- Holds the shoulder drive of a level robot arm between two plates that come from a lift.
- Datum: shoulder axis, with z = 0 at the top face of the drive's flange; y toward the mast.
- Drive: enters from below; 80 mm across under z = 0, 62 above it up to z = 29. Eight M3 screws on a 72 circle, the first at 22.5°, pull it up from above.
- Side plates: inner faces at x = ±21.5, from y = 42 and z = 14 upward. M6 screws at (y, z) = (50, 38), (50, 54), (68, 22), (68, 38); 6 mm dowels at (50, 22), (68, 54).
- The turning link's top is at z = -14. A shroud's floor lies at z = 12, open round the motor and the plates. The mast's cover is at y = 80.
- Two 10 mm stop pins hang down at x = ±11, y = 64.5.
- A cable junction sits at z = 62, on M3 screws at x = ±15, y = 59.
- Load: 45 N·m tilting, 34 N·m turning, knocks on the pins.
- 30 a year.

Ring, tail and upright block have to hold one axis true to two plates, so I mill them in one piece from 6061. Thirty a year don't justify a casting.

The ring is 92 across and 23.5 high, which fills the room between link and shroud with 2 mm free below. An 80.05 bore, 12 deep, centres the drive and leaves a 6 mm wall. Above it the motor passes through a 62.5 hole. The M3 heads bear 8 mm above the flange, in pockets, so they don't foul the shroud.

Behind the ring a 43 mm wide block rises between the plates to z = 62 and ends 3 short of the mast's cover. The M6 threads go right through it. So do the dowel holes, reamed in the same set-up, so that both plates agree.

The stop pins are pressed from below into holes 26 mm deep in the tail, where the metal is solid behind them.

CAD program (FreeCAD, mm):

```python
"""Shoulder housing. A ring that takes the shoulder module from below, and a tail between the cheeks, which are the side plates; drawn about the shoulder axis.

Heights are the robot's, from the floor: the brief's z = 0 is z = 1308 here. MAST_Y, CHEEK_YS and HUB are in the robot's y too, in which the axis is at SHOULDER_Y.
"""

import math
import FreeCAD as App
import Part
from FreeCAD import Vector

UP = Vector(0, 0, 1)
DOWN = Vector(0, 0, -1)
SIDES = (1, -1)


def sin(degrees):
    return math.sin(math.radians(degrees))


def cos(degrees):
    return math.cos(math.radians(degrees))


def tan(degrees):
    return math.tan(math.radians(degrees))


def spot(x, y, z, way=UP):
    """Where a screw's head bears; way points from the work to the head."""
    return Vector(x, y, z), way


def circle_of(count, diameter, z, way=UP, start=0, x=0, y=0):
    """Places on a bolt circle about an upright axis."""
    return [spot(x + diameter / 2 * cos(start + 360 * k / count), y + diameter / 2 * sin(start + 360 * k / count), z, way) for k in range(count)]


def within(origin, places):
    return [(origin + point, way) for point, way in places]


PITCH = {2: 0.4, 2.5: 0.45, 3: 0.5, 4: 0.7, 5: 0.8, 6: 1, 8: 1.25, 10: 1.5}
TAP_DRILL = {2: 1.6, 2.5: 2.05, 3: 2.5, 4: 3.3, 5: 4.2, 6: 5, 8: 6.8, 10: 8.5}
CLEARANCE = {2: 2.4, 2.5: 2.9, 3: 3.4, 4: 4.5, 5: 5.5, 6: 6.6, 8: 9, 10: 11}
DRILL_POINT = 140
LEAD_IN = 0.4
DOWEL_PRESS = 0.02
MAST_Y = 790
DOWEL_D = 6
NECK_HALF = 21.5
CHEEK_YS, CHEEK_ZS = (760, 778), (1330, 1346, 1362)
CHEEK_ARM_DOWELS = list(zip(CHEEK_YS, CHEEK_ZS[::2]))  # at opposite corners of the pattern
CHEEK_ARM_HOLES = [(y, z) for y in CHEEK_YS for z in CHEEK_ZS if (y, z) not in CHEEK_ARM_DOWELS]
SHOULDER_Y = 710
SHOULDER_SWING = 110
BARREL_TOP = 1294
LINK_COVER_HALF = 46
RECESS_DEPTH = 14
FLOOR_T = 8
REDUCER_D = 80
MOTOR_D = 62
MOTOR_FLANGE_Z = 28
SHOULDER_FACE = BARREL_TOP - RECESS_DEPTH
CASE_SCREWS = circle_of(8, 72, MOTOR_FLANGE_Z + FLOOR_T, UP, 22.5)
SHOULDER_PIN, SHOULDER_PIN_LEN, SHOULDER_SLEEVE, SHOULDER_SLEEVE_LEN = 10, 55, 20, 30
HOUSING_Z0, STOP_X, STOP_ANGLE = BARREL_TOP + 2, 11, SHOULDER_SWING + 1.5  # the link's flanks meet them at this angle
STOP_Y = (LINK_COVER_HALF + SHOULDER_SLEEVE / 2 - STOP_X * cos(STOP_ANGLE)) / sin(STOP_ANGLE)
SHOULDER_STOPS = [spot(side * STOP_X, STOP_Y, HOUSING_Z0, DOWN) for side in SIDES]
COLLAR_LOW = (1320, 96, 648, 850, 80, 18)
HUB, HUB_H = Vector(0, 769, CHEEK_ZS[-1] + 8), 16
HUB_SCREWS = [spot(15 * side, 0, HUB_H) for side in SIDES]


def across(x, holes, side):
    """Screws that go in along x, at these (y, z)."""
    return [spot(side * x, y, z, Vector(side, 0, 0)) for y, z in holes]


def block(x0, x1, y0, y1, z0, z1):
    return Part.makeBox(x1 - x0, y1 - y0, z1 - z0, Vector(x0, y0, z0))


def disc(diameter, z0, z1, x=0, y=0):
    return Part.makeCylinder(diameter / 2, z1 - z0, Vector(x, y, z0))


def drill(part, places, diameter, depth, start=0):
    """Plain holes from start to start + depth under each place."""
    return part.cut([Part.makeCylinder(diameter / 2, depth, point - way * start, way * -1) for point, way in places])


def blind(part, places, diameter, depth, start=0):
    """Drilled holes that end in the drill's point."""
    tip = diameter / 2 / tan(DRILL_POINT / 2)
    part = drill(part, places, diameter, depth, start)
    return part.cut([Part.makeCone(diameter / 2, 0, tip, point - way * (start + depth), way * -1) for point, way in places])


def tap(part, places, size, depth, start=0):
    """Blind threads, drilled three pitches deeper than they are tapped."""
    part = blind(part, places, TAP_DRILL[size], depth + 3 * PITCH[size], start)
    return drill(part, places, size, depth, start)


def seat(part, places, diameter, depth, start=0):
    """Bores with a lead-in at the mouth."""
    part = drill(part, places, diameter, depth, start)
    return part.cut([Part.makeCone(diameter / 2 + LEAD_IN, diameter / 2, LEAD_IN, point - way * start, way * -1) for point, way in places])


def outline(radius, half, tail, fillet, z):
    """A disc with a tail towards +y, filleted where they meet."""
    x = half + fillet
    angle = math.degrees(math.acos(x / (radius + fillet)))
    y = (radius + fillet) * sin(angle)
    on_disc = (radius * cos(angle), radius * sin(angle))
    middle = (x - fillet * cos(angle / 2), y - fillet * sin(angle / 2))

    def at(px, py):
        return Vector(px, py, z)

    edges = [
        Part.LineSegment(at(half, y), at(half, tail)),
        Part.LineSegment(at(half, tail), at(-half, tail)),
        Part.LineSegment(at(-half, tail), at(-half, y)),
        Part.Arc(at(-half, y), at(-middle[0], middle[1]), at(-on_disc[0], on_disc[1])),
        Part.Arc(at(-on_disc[0], on_disc[1]), at(0, -radius), at(*on_disc)),
        Part.Arc(at(*on_disc), at(*middle), at(half, y)),
    ]
    return Part.Face(Part.Wire([edge.toShape() for edge in edges]))


z0, z1, flange_z = HOUSING_Z0, COLLAR_LOW[0] - 0.5, SHOULDER_FACE + MOTOR_FLANGE_Z
tail = MAST_Y - SHOULDER_Y - 3
screws = within(Vector(0, 0, SHOULDER_FACE), CASE_SCREWS)
axis = Vector(0, -SHOULDER_Y, 0)

part = outline(46, NECK_HALF, tail, 10, z0).extrude(Vector(0, 0, z1 - z0))
part = part.fuse(block(-NECK_HALF, NECK_HALF, 43, tail, z1, HUB.z)).removeSplitter()
part = part.cut(disc(MOTOR_D + 0.5, z0, z1))
part = seat(part, [spot(0, 0, z0, DOWN)], REDUCER_D + 0.05, flange_z - z0)
part = drill(part, screws, CLEARANCE[3], FLOOR_T)
part = drill(part, screws, 6.5, 4, -4)
part = drill(part, within(axis, across(NECK_HALF, CHEEK_ARM_HOLES, 1)), 6, 2 * NECK_HALF)
part = drill(part, within(axis, across(NECK_HALF, CHEEK_ARM_DOWELS, 1)), DOWEL_D - DOWEL_PRESS, 2 * NECK_HALF)
part = blind(part, SHOULDER_STOPS, SHOULDER_PIN - DOWEL_PRESS, SHOULDER_PIN_LEN - SHOULDER_SLEEVE_LEN + 1)
part = tap(part, within(axis + HUB, HUB_SCREWS), 3, 6, HUB_H)

result = part.removeSplitter()
Part.show(result)
```
